A slip clutch in a prosthetic finger's knuckle protects its worm gear. On each side of the worm wheel sits one friction ring, turning with the wheel and slipping on a hard steel plate. Six go into a hand, so 600 a year.

Along the wheel's axis, from the wheel's side face: the wheel carries a cone, 8 mm across at that face and narrowing at 30 degrees to the axis over 1.4 mm. The plate's flat face lies at 2.2 mm. A 5 mm bolt passes through the middle. Springs press the stack with 650 N.

The worm, 6.5 mm across, crosses in the wheel's middle plane, 1.5 mm inside that side face, with its axis 7.75 mm from the wheel's. The ring mustn't touch it.

Each ring should slip at about 0.36 N m in gear grease, friction 0.12, and always at the plate, never on the wheel.

Slip torque fixes the track: 0.36 N m / (0.12 x 650 N) gives a mean radius of 4.65 mm. So the ring touches the plate only between 8.4 and 10.2 mm diameter; inside that it is relieved by 0.3 mm. The pressure is 650 N on 26 mm², or 25 MPa, which phosphor bronze stands on hard steel in grease.

To make it slip there and not on the wheel, the ring is wedged on the wheel's cone. At 30 degrees the wedge doubles the normal force, and the cone holds about half as much again as the track. The ring is 1.9 mm thick and stays 0.3 mm clear of the wheel's side face, so the cone always carries the load.

A square outer corner would just touch the worm. A chamfer, 0.45 mm across and 0.8 mm along, leaves about 0.3 mm. Rim and cone are turned in one chucking, and the track is then faced square to them, so the ring bears all round.

The part in CadQuery (millimetres):

```python
"""Friction ring. Wedged on the wheel's cone, which holds half as much again as its flat track does on the plate.
z = 0 is the wheel's middle plane, 1.5 mm inside its side face; z points to the plate."""

import math
import cadquery as cq

FORK_W = 7.4
WHEEL_T = 3
HUB_D = 8
HUB_ANGLE = 30
LINING_D, LINING_TRACK_D, LINING_BORE, LINING_T, LINING_RELIEF, LINING_CHAMFER = 10.2, 8.4, 6.2, 1.9, 0.3, (0.45, 0.8)  # its chamfer clears the worm
LINING_FROM = FORK_W / 2 - LINING_T


def hub_r(z):
    return HUB_D / 2 - (z - WHEEL_T / 2) * math.tan(math.radians(HUB_ANGLE))


rim, face, (across, along) = LINING_D / 2, LINING_FROM + LINING_T, LINING_CHAMFER
cone = cq.Solid.makeCone(hub_r(LINING_FROM), hub_r(face), LINING_T, pnt=cq.Vector(0, 0, LINING_FROM))
lining = (
    cq.Workplane("XZ")
    .polyline([(0, LINING_FROM), (rim - across, LINING_FROM), (rim, LINING_FROM + along), (rim, face), (0, face)])
    .close()
    .revolve(360, (0, 0, 0), (0, 1, 0))
    .cut(cq.Workplane(obj=cone))
    .faces(">Z")
    .workplane(origin=(0, 0, face))
    .cboreHole(LINING_BORE, LINING_TRACK_D, LINING_RELIEF)
)

result = lining
```
